Each side frame of a walking toy has a gear in its middle that takes the drive from the cross shaft to two crank gears. Two go into a toy, so we need 200,000 a year.

From the frame's middle plane, the two plates' inner faces are at ±2.8 mm and their outer faces at ±5.8. Both plates have a 5.4 mm bore for this gear to run in. The crank gears have 20 teeth of module 1 and lie 18 mm away, one on either side. The shaft is a steel hexagon, 2.5 mm across flats, and ends 5.5 mm beyond the middle plane.

A child lays the gears in the frame, then pushes the frame onto the shaft by hand. All the cranks must end up in step. Speed is 93 rpm; a forced leg puts 185 N·mm on the shaft.

An 18 mm centre distance to 20 teeth of module 1 leaves 16 teeth here. The toothed part is 5.2 mm wide, with 0.2 of play to each plate. Hubs of 5.2 mm run in the plates' bores, so the gear needs no bearings of its own.

The hexagon hole is 8 mm long. A forced leg presses its flats with about 185 / (2 × 8 × 0.72²) = 22 MPa, which ABS holds. The hole is 2.52 across flats, so the shaft slides in. Three ribs, each only 1.4 mm long, take up the play without asking much of the child.

Arrows on both faces mark two opposite tooth gaps, in line with corners of the hexagon. With the crank gears set to them, and both frames put on in the same position, the cranks keep step.

It is injection moulded. Pockets on both faces leave a 1.6 mm web, so the thick middle does not sink.

The part in build123d (millimetres):

```python
"""Centre gear. The two gaps in line with corners of the hexagon are marked. The shaft bears on six flats, and three ribs take up its play."""

import math
from build123d import *

DRAFT = 1
PLAY = 0.2  # of every pivot, across and along
CRUSH, CRUSH_RIB_D = 0.2, 0.7  # a pressed peg is this much larger than the circle of the ribs in its hole
CRUSH_RIBS, THUMB_RIBS = 4, 3  # in fits that the factory presses, and in those that the builder presses
GRIP = 0.02
PLATE_IN, PLATE_T = 2.8, 3
PLATE_OUT = PLATE_IN + PLATE_T
EDGE_R = 0.3
SIDE_MODULE = 1
CENTRE_TEETH = 16
SIDE_BACKLASH = 0.2
SIDE_FACE = 2 * (PLATE_IN - PLAY)
CENTRE_HUB_D = 5.2
GEAR_WEB = 1.6
SHAFT_AF = 2.5
HEX_L, HEX_RIB_L = 8, 1.4  # the hexagon hole of each gear on the shaft, and the ribs that take up its play in a centre gear
ARROW_L, ARROW_W, ARROW_DEPTH = 1.2, 1, 0.2  # timing marks


def slope(height, degrees=DRAFT):
    return height * math.tan(math.radians(degrees))


def polar(radius, degrees):
    return (radius * math.cos(math.radians(degrees)), radius * math.sin(math.radians(degrees)))


def peg(d, z0, z1, draft=0, lead=0):
    """A round peg or core from z0 to z1 that narrows toward z1, with a lead-in there."""
    r, way = d / 2 - slope(abs(z1 - z0), draft), math.copysign(1, z1 - z0)
    end = [(r, z1 - way * lead), (r - lead, z1)] if lead else [(r, z1)]
    with BuildPart() as part:
        with BuildSketch(Plane.XZ):
            with BuildLine():
                Polyline((0, z0), (d / 2, z0), *end, (0, z1), close=True)
            make_face()
        revolve(axis=Axis.Z)
    return part.part


def crush_ribs(d, count=CRUSH_RIBS):
    return PolarLocations((d - CRUSH + CRUSH_RIB_D) / 2, count, start_angle=90)


def softened(sketch, radius):
    """The faces of a sketch with their sharp tips rounded off; scraps are dropped."""
    return [offset(offset(face, -radius), radius).face() for face in sketch.faces() if face.area > 8 * radius]


def gear_outline(module, teeth, backlash):
    """Involute teeth of 20 degrees with round roots, one tooth on +x."""
    pressure, pitch = math.radians(20), module * teeth / 2
    base, root, tip = pitch * math.cos(pressure), pitch - 1.25 * module, pitch + module

    def half(r):
        roll = math.acos(min(base / r, 1))
        return math.degrees((math.pi * module - backlash) / (4 * pitch) + math.tan(pressure) - pressure - math.tan(roll) + roll)

    flank = (base, (base + 2 * pitch + tip) / 4, tip)
    with BuildSketch() as outline:
        with BuildLine():
            for at in (k * 360 / teeth for k in range(teeth)):
                rising, falling = ([polar(r, at + way * half(r)) for r in flank] for way in (-1, 1))
                ThreePointArc(*rising)
                Line(rising[-1], falling[-1])
                ThreePointArc(*falling)
                ThreePointArc(falling[0], polar(root, at + 180 / teeth), polar(base, at + 360 / teeth - half(base)))
        make_face()
    return outline.sketch


def timing_marks(tip):
    """The room of four arrows, two on each face of a side gear, that point along x and end at that radius."""
    with BuildPart() as room:
        with BuildSketch(Plane.XY.offset(SIDE_FACE / 2 - ARROW_DEPTH)):
            Polygon((tip - ARROW_L, -ARROW_W / 2), (tip, 0), (tip - ARROW_L, ARROW_W / 2), align=None)
            mirror(about=Plane.YZ)
        extrude(amount=ARROW_DEPTH)
        mirror(about=Plane.XY)
    return room.part


with BuildSketch() as cored:
    Circle(SIDE_MODULE * CENTRE_TEETH / 2 - 2.5)
    Circle(CENTRE_HUB_D / 2 + 0.7, mode=Mode.SUBTRACT)
    for angle in (0, 90):
        Rectangle(SIDE_MODULE * CENTRE_TEETH, 1.2, rotation=angle, mode=Mode.SUBTRACT)
pockets = softened(cored.sketch, 0.5)
with BuildPart() as gear:
    extrude(Rot(Z=180 / CENTRE_TEETH) * gear_outline(SIDE_MODULE, CENTRE_TEETH, SIDE_BACKLASH), amount=SIDE_FACE / 2, both=True, taper=DRAFT)
    for way in (-1, 1):
        add(peg(CENTRE_HUB_D, way * SIDE_FACE / 2, way * PLATE_OUT, DRAFT))
        for pocket in pockets:
            extrude(Pos(Z=way * SIDE_FACE / 2) * pocket, amount=(SIDE_FACE - GEAR_WEB) / 2, dir=(0, 0, -way), mode=Mode.SUBTRACT)
        add(peg(SHAFT_AF + 0.7, way * PLATE_OUT, way * HEX_L / 2, DRAFT), mode=Mode.SUBTRACT)
    with BuildSketch():
        RegularPolygon((SHAFT_AF + GRIP) / 2, 6, major_radius=False)
    extrude(amount=PLATE_OUT, both=True, mode=Mode.SUBTRACT)
    for way in (-1, 1):
        with crush_ribs(SHAFT_AF, THUMB_RIBS):
            add(peg(CRUSH_RIB_D, 0, way * HEX_RIB_L / 2, lead=CRUSH))
    add(timing_marks(SIDE_MODULE * (CENTRE_TEETH / 2 - 1.25) - EDGE_R), mode=Mode.SUBTRACT)

result = gear.part
```
